The front castor of our floor scrubber needs something to stand under. Above it is the frame's base plate, 4.76 mm thick, its underside 215 mm over the floor, with a 20.3 mm hole on the castor's axis. Below it comes the castor's seat, a plate whose top face lies 139.5 mm over the floor. One M10 countersunk screw on the same axis holds the seat, and stands 15.5 mm out of that face.

The castor's spring passes up to 350 N. Allow the same force sideways at the wheel's axle, 37.5 mm above the floor and 30 mm behind the post's axis, for striking a threshold. The place is wet with detergent. The seat must come off for service; the post stays with the frame. We build 50 robots a year, with one post each.

The post fills the 75.5 mm between plate and seat, and its worst load is bending. It is turned from S235 bar, which welds to the frame and is coated with it.

A 20 mm spigot, 4 long with a chamfered end, drops into the plate's hole and centres the post for welding. Below it a 38 mm collar, 15 high, gives the weld a wide ring. The rest is 29.8 mm in diameter. Just under the collar, 350 N at a lever of 162.5 mm gives 57 N m, and the wheel's upward 350 N, 30 mm behind the axis, adds 10.5 N m. Together they make 67 N m, or 26 MPa, so the post is far stronger than this load asks.

The M10 thread is 20 deep, which leaves the 15.5 mm of screw room to pull tight, and the core hole runs on for the tap. The lower edge is chamfered by 0.8.

The model, in build123d:

```python
"""Front castor post. Its foot, which meets the castor's seat, lies on z = 0, 139.53 above the floor."""

from build123d import *

UP = (0, 0, 1)
STANDING = (Align.CENTER, Align.CENTER, Align.MIN)
SLAB = 9.53
PITCH = {3: 0.5, 4: 0.7, 5: 0.8, 6: 1, 8: 1.25, 10: 1.5, 12: 1.75}
BASE_Z = 215
SPRUNG_H = 130
FRONT_POST_Z = SPRUNG_H + SLAB
JOURNAL_D = 30
JOURNAL_TOP = 200
POST_D = 38
POST_SPIGOT = 20
POST_THREAD = 20
LEAD_IN = 0.5


def at(x, y, z, way=UP, side=None):
    """A place whose own z points along way, and its x along side."""
    return Location(Plane((x, y, z), x_dir=side, z_dir=way))


def tapped(d, spots, way, depth):
    """Blind tapped holes in the part being built, from each spot along way; the core runs three pitches on."""
    with Locations(*[at(*spot, way) for spot in spots]):
        Cylinder(d / 2, 2 * depth, mode=Mode.SUBTRACT)
        Cylinder(round(d - PITCH[d], 1) / 2, depth + 3 * PITCH[d], align=STANDING, mode=Mode.SUBTRACT)


def outline(corners, r=0):
    """A flat face through these corners, all rounded by r."""
    face = Face(Wire.make_polygon([(*c, 0) for c in corners]))
    return face.fillet_2d(r, face.vertices()) if r else face


def turned(profile):
    """A section (radius, z), ready to revolve about z."""
    return Plane.XZ * outline(profile)


JOURNAL_R = (JOURNAL_D - 0.2) / 2  # another post of the frame shares this profile, and a 30 mm bush turns on it with this play; nothing turns on this one


def post_profiles(foot_z):
    """The journal and the spigot of a post under the base plate whose foot lies at this height, each from its own end."""
    high, journal, r = BASE_Z - foot_z, JOURNAL_TOP - foot_z, POST_SPIGOT / 2
    return ([(JOURNAL_R - 0.8, 0), (JOURNAL_R, 0.8), (JOURNAL_R, journal), (POST_D / 2, journal)],
            [(r - LEAD_IN, high + 4), (r, high + 4 - LEAD_IN), (r, high), (POST_D / 2, high)])


foot_z = FRONT_POST_Z

journal, spigot = post_profiles(foot_z)
with BuildPart() as post:
    revolve(turned([(0, 0), *journal, *spigot[::-1], (0, spigot[0][1])]))
    tapped(10, [(0, 0, 0)], UP, POST_THREAD)

result = post.part
```
